The floor plate of a 0.7 kg classroom robot car carries its drive and floor sensors, 17.5 mm above the floor, in view of the pupils. From the axle's midpoint (x left, y rearward, mm) it meets M3 posts at (±59, ±49.5); 66 x 26 wheels at x ±72.5, axle 33 above the floor; 3.5 thick motor plates at x ±42.25 with 6 mm tabs at y −10 and 20 and an M3 screw at y 13.5; M2.5 caster screws at x ±7.5, y −81 and 74.5; M2.5 sensor screws at (0 and ±17.5, −49.5) and (±32, 19.5); light forks, 13 x 6, rising at (±32, 0) round 25 mm discs on the axle, with plugs behind at the plate's level; rising front-sensor leads; M3 battery-seat screws at (±12, 15.7); and lamp boards 1.6 thick, with 8 mm tabs, tied down at (±47, ±64.7). The battery's lead is tied down at (±20, 6.5). In a build without a servo, the 3.5 thick sonar plate stands here too, with 5.5 mm tabs at (±16.75, −68) and an M3 screw at (0, −68). The car may be 220 x 190; 2,000 are needed yearly, without moulds.

With no moulds allowed and the works to stay visible, the plate is 3.5 mm clear acrylic, laser cut. A 180 mm disc fits the car's limits and has no corners to catch. Its wheel notches start at x 57, 2.5 mm inside the tyre. At the plate's top the wheel is 61 mm long, so the notches are 68.

Motor tabs get slots 0.4 mm larger each way, since sheet thickness varies. A 13.4 mm wide window lets each light fork rise through the plate; a second window behind it makes room for the sensor's plug, which stands up into the plate's thickness, and 9 mm holes pass the front sensors' leads.

The lamp slots are only 1.9 mm wide, too narrow for the shop's laser, so they are routed in a second set-up with 0.75 mm corners. Holes beside them take cable ties. All threads are in nuts or in the bought parts, none in the acrylic. Two curved slots near the front rim and some further slots are spare.

The model, in CadQuery:

```python
"""Lower deck. Its underside is z = 0, 15.5 mm below the axle's midpoint; x runs to the left, y to the rear."""

import math
import cadquery as cq

SIDES = (1, -1)  # left, right
M25_HOLE = 2.7
M3_HOLE = 3.2
TIE_W = 2.5
TIE_HOLE = 3.5
TIE_INSET = math.sqrt(TIE_HOLE**2 - TIE_W**2) / 2  # a strap drawn tight lies this far from the middle of its hole
SHEET = 3.5  # every acrylic piece
TAB_PLAY, SLOT_PLAY = 0.4, 0.3  # round a tab, whose sheet varies too, and round a bought part
PCB = 1.6
DECK_R, DECK_CORNER = 90, 3
NOTCH_X = 57
LOWER_NOTCH = 68
POST_X, POST_Y = 59, 49.5
RIM_SLOT_W = 3.2
LOWER_SLOT_R, LOWER_SLOTS = 82, [(10, 28)]
LINE_HOLE_D, LINE_HOLE_Y = 9, -5
FORK_WINDOW, PLUG_WINDOW = (13.4, -5, 14.5), (12, 23, 48)  # width, from y, to y
STAND_X, STAND_Y, STAND_TAB = 50, 40.5, 6
LASH_X, LASH_Y, LASH_HOLE = 8.5, -24, 3
LEAD_TIE_X, LEAD_TIE_Y, LEAD_TIE_WEB = 20, 6.5, 3  # where the battery's lead is tied to the lower deck
FIXED_SONAR_Y = -68  # where the sensor plate stands in the build without a servo
GEARBOX_X = 44
BRACKET_X = GEARBOX_X - SHEET / 2
BRACKET_Y, BRACKET_L, BRACKET_TAB, BRACKET_SCREW_Y = 5, 36, 6, 13.5
BRACKET_TABS = [BRACKET_Y + way * (BRACKET_L - BRACKET_TAB) / 2 for way in SIDES]
CASE_FRONT = 19.5
CASE_PLAY = 0.4
FRONT_BAR = (40, 12.3, 23.5)
FRONT_STOP_X = 12
FRONT_STOP_Y = (FRONT_BAR[1] + CASE_FRONT - CASE_PLAY) / 2
FRONT_CASTER_Y, REAR_CASTER_Y = -81, 74.5
CASTER_EAR_X = 7.5
PLATE_TAB_X = 16.75
PLATE_TAB = 5.5
PITCH = 2.54
LINE_X = 17.5
LINE_Y = -49.5
SPEED_X = 32
SPEED_Y = 19.5
LIGHT_X, LIGHT_Y = 47, 65.5
LIGHT_TAB = 8
LIGHT_SLOT, LIGHT_SLOT_CORNER = (LIGHT_TAB + 1, PCB + SLOT_PLAY), 0.75
LIGHT_TIE_REACH = 3.5


def holes(body, d, at):
    """Round holes through the deck."""
    return body.pushPoints(at).circle(d / 2).cutBlind(SHEET)


def windows(body, width, height, at):
    """Rectangular holes through the deck."""
    return body.pushPoints(at).rect(width, height).cutBlind(SHEET)


def pair(x, y):
    return [(side * x, y) for side in SIDES]


def four(x, y):
    return pair(x, -y) + pair(x, y)


def row(count, pitch=PITCH):
    return [(k - (count - 1) / 2) * pitch for k in range(count)]


def polar(r, angle):
    return r * math.cos(math.radians(angle)), r * math.sin(math.radians(angle))


def bearing(r, angle):
    """A place on a deck, so many degrees to the left of straight ahead."""
    return polar(r, angle - 90)


CASTER_SCREWS = pair(CASTER_EAR_X, FRONT_CASTER_Y) + pair(CASTER_EAR_X, REAR_CASTER_Y)
LINE_SCREWS = [(x, LINE_Y) for x in row(3, LINE_X)]
BRACKET_SLOTS = [place for y in BRACKET_TABS for place in pair(BRACKET_X, y)]
LIGHT_SLOTS = four(LIGHT_X, LIGHT_Y - PCB / 2)


def deck_blank(notch, slot_r, slots):
    """A round deck with its wheel notches, rim slots, spacer holes and the slots for the motor brackets."""
    deck = cq.Workplane("XY").circle(DECK_R).extrude(SHEET)
    deck = windows(deck, DECK_R, notch, pair(NOTCH_X + DECK_R / 2, 0))
    deck = deck.edges("|Z").fillet(DECK_CORNER)
    inner, outer = slot_r - RIM_SLOT_W / 2, slot_r + RIM_SLOT_W / 2
    for start, end in slots:
        middle = (start + end) / 2
        for side in SIDES:
            deck = (
                deck.moveTo(*bearing(outer, side * start))
                .threePointArc(bearing(outer, side * middle), bearing(outer, side * end))
                .tangentArcPoint(bearing(inner, side * end), relative=False)
                .threePointArc(bearing(inner, side * middle), bearing(inner, side * start))
                .tangentArcPoint(bearing(outer, side * start), relative=False)
                .close()
                .cutBlind(SHEET)
            )
    deck = holes(deck, M3_HOLE, four(POST_X, POST_Y))
    return windows(deck, SHEET + TAB_PLAY, BRACKET_TAB + TAB_PLAY, BRACKET_SLOTS)


deck = deck_blank(LOWER_NOTCH, LOWER_SLOT_R, LOWER_SLOTS)
deck = holes(deck, M25_HOLE, CASTER_SCREWS + LINE_SCREWS + pair(SPEED_X, SPEED_Y))
deck = holes(deck, M3_HOLE, pair(BRACKET_X, BRACKET_SCREW_Y) + pair(FRONT_STOP_X, FRONT_STOP_Y) + [(0, FIXED_SONAR_Y)])
deck = holes(deck, LINE_HOLE_D, [(x, LINE_HOLE_Y) for x, _ in LINE_SCREWS])
for width, y0, y1 in (FORK_WINDOW, PLUG_WINDOW):
    deck = windows(deck, width, y1 - y0, pair(SPEED_X, (y0 + y1) / 2))

# too narrow for the laser, so routed, with round corners
light_slots = (
    cq.Workplane("XY")
    .pushPoints(LIGHT_SLOTS)
    .rect(*LIGHT_SLOT)
    .extrude(SHEET)
    .edges("|Z")
    .fillet(LIGHT_SLOT_CORNER)
)
deck = deck.cut(light_slots)
deck = holes(deck, TIE_HOLE, [(x, y + way * (LIGHT_TIE_REACH + TIE_INSET)) for x, y in LIGHT_SLOTS for way in SIDES])
deck = windows(deck, PLATE_TAB + TAB_PLAY, SHEET + TAB_PLAY, pair(PLATE_TAB_X, FIXED_SONAR_Y))
deck = windows(deck, SHEET + TAB_PLAY, STAND_TAB + TAB_PLAY, four(STAND_X, STAND_Y))
deck = windows(
    deck,
    LASH_HOLE,
    LASH_HOLE,
    pair(LASH_X, LASH_Y)
    + [place for y in row(2, LEAD_TIE_WEB + LASH_HOLE) for place in pair(LEAD_TIE_X, LEAD_TIE_Y + y)],
)

result = deck
```
